A shifter's thumb lever is a plastic paddle and arm moulded round a metal insert. The insert carries the thumb's load into the shaft.

- Shaft end: a tenon 5.9 mm wide and 12.35 mm long with round ends, standing 1.4 mm out of flat shoulders. An M4 screw with a 9 mm washer clamps the insert against them; the joint must not loosen over 50,000 shifts.
- Load: up to 100 N, 48 mm from the shaft's axis, in the plane of the arm and square to it.
- Plastic arm: about 22 mm wide at the hub, 7 mm at 25 mm out and 4 mm at 33 mm out. The plastic must be locked to the insert.
- Exposed to rain and salt at the hub.
- Quantity: 300,000 a year.

Plastic under the screw would creep and let the lever wobble, so the insert itself takes the clamping. It is blanked from 1.5 mm C45 sheet, hardened and tempered, then zinc plated. At 1.5 mm it stands 0.1 mm proud of the tenon, and the screw presses it on the shoulders.

The slot is 12.5 × 6 mm with 0.8 mm corner radii, a sliding fit on the tenon.

The outline follows the bending moment: an 18.6 mm wide hub tapering to a 2.4 mm wide round tip 33 mm out. At 25 mm it is 4.6 mm deep, and bending is 100 × 23 / (1.5 × 4.6² / 6) = 435 MPa, which hardened C45 carries. Closer to the tip the surrounding plastic shares the load.

A 3 mm hole, 11.5 mm from the axis, lets the plastic flow through and lock.

The part in OpenSCAD (millimetres):

```openscad
// Lever core.

$fn = 96;

PLATE = 1.5;
HUB_D = 12.5;
TENON = 6;
KEY_HOLE = 3;

CENTRE = [0, 0];

function polar(radius, angle) = radius * [cos(angle), sin(angle)];

// Direction in which the belt leaves wheel a for wheel b, seen from the centre of a.
function normal(a, b) =
    let (d = b[0] - a[0])
    atan2(d.y, d.x) - acos((a[1] - b[1]) / norm(d));

// The outline of a belt that runs anticlockwise round wheels [centre, radius]; a negative radius makes a hollow.
function belt(wheels) =
    let (
        n = len(wheels),
        normals = [for (k = [0 : n - 1]) normal(wheels[k], wheels[(k + 1) % n])]
    )
    [
        for (k = [0 : n - 1])
            let (
                c = wheels[k][0],
                r = wheels[k][1],
                lands = normals[(k + n - 1) % n],
                turn = ((normals[k] - lands) % 360 + 360) % 360 - (r < 0 ? 360 : 0),
                steps = ceil(abs(turn) / 360 * $fn)
            )
            for (i = [0 : steps]) c + polar(r, lands + turn * i / steps)
    ];

module hub_hole() {
    offset(r = 0.8)
        square([HUB_D - 2 * 0.8, TENON - 2 * 0.8], center = true);
}

module key_hole() {
    translate([11.5, 0]) circle(d = KEY_HOLE);
}

module core() {
    linear_extrude(height = PLATE)
        difference() {
            polygon(belt([[CENTRE, 9.3], [[18.5, -14], -11.6], [[32, -1.1], 1.2]]));
            hub_hole();
            key_hole();
        }
}

core();
```
